A small carriage rolls 75 mm back and forth inside a honed stainless tube of 23.6 mm bore, in ultra-high vacuum and without lubricant, and this part is the running surface of one of its wheels. It sits on the outer ring of a ball bearing 7 mm outside and 3 mm wide, whose axle crosses the tube 7.25 mm from the tube's axis, in a fork slot 4.8 mm wide. One wheel may carry about 2.5 N, from 1.2 N at the end of the shaft, centred 220 mm beyond its guide, with the wheels 105 mm behind it. The wheel should clear the bore by about 0.05 mm when centred, and must stay on its bearing through repeated bakes at 200 °C; yearly need 200.

Steel on steel would gall in dry vacuum and mark the bore, so the bearing gets a PEEK tyre. Crown, seat and lips are turned in one holding, which keeps the wheel running true.

The crown is turned to 8.95 mm across. The bearing stretches the seat by 0.06 mm and the crown by about 0.05 mm, so the fitted wheel measures 9 mm and clears the bore by the asked 0.05 mm. A crown turned to 9 mm would swell to about 9.05 mm and leave only about 0.025 mm. Its outside is part of a sphere. The 4.5 mm crown radius is much smaller than the bore's 11.8 mm, so the wheel touches at its middle; a straight tyre would run on its two edges. A width of 4 mm leaves 0.4 mm to the fork on each side.

The seat is 6.94 mm, so it grips the 7 mm bearing by 0.06 mm and is pressed on hot. A bake at 200 °C is above the point where PEEK begins to soften, about 143 °C, and the grip relaxes. A lip of 6.7 mm bore on each side then keeps the tyre in place.

CAD program (CadQuery, mm):

```python
"""Wheel tyre. Crowned, so that no edge runs in the tube's soft bore. It is pressed on hot; a lip on each side keeps it on its bearing when the bake loosens it."""

import cadquery as cq

SLIP = 0.1  # half of the chamfer that leads the bearing in past one lip
WHEEL = (3, 4.3, 7, 3)
TYRE_D, TYRE_W, TYRE_GRIP, TYRE_GROOVE_W, TYRE_LIP = 8.95, 4, 0.06, 3.15, 6.7  # pressed on, the crown swells to 9

annulus = cq.Workplane("XY").circle(TYRE_D).circle(TYRE_LIP / 2).extrude(TYRE_W / 2, both=True)
groove = cq.Workplane("XY").cylinder(TYRE_GROOVE_W, (WHEEL[2] - TYRE_GRIP) / 2)

result = (
    cq.Workplane("XY")
    .sphere(TYRE_D / 2)
    .intersect(annulus)
    .cut(groove)
    .faces(">Z")
    .edges(cq.selectors.RadiusNthSelector(0))
    .chamfer(2 * SLIP)
)
```
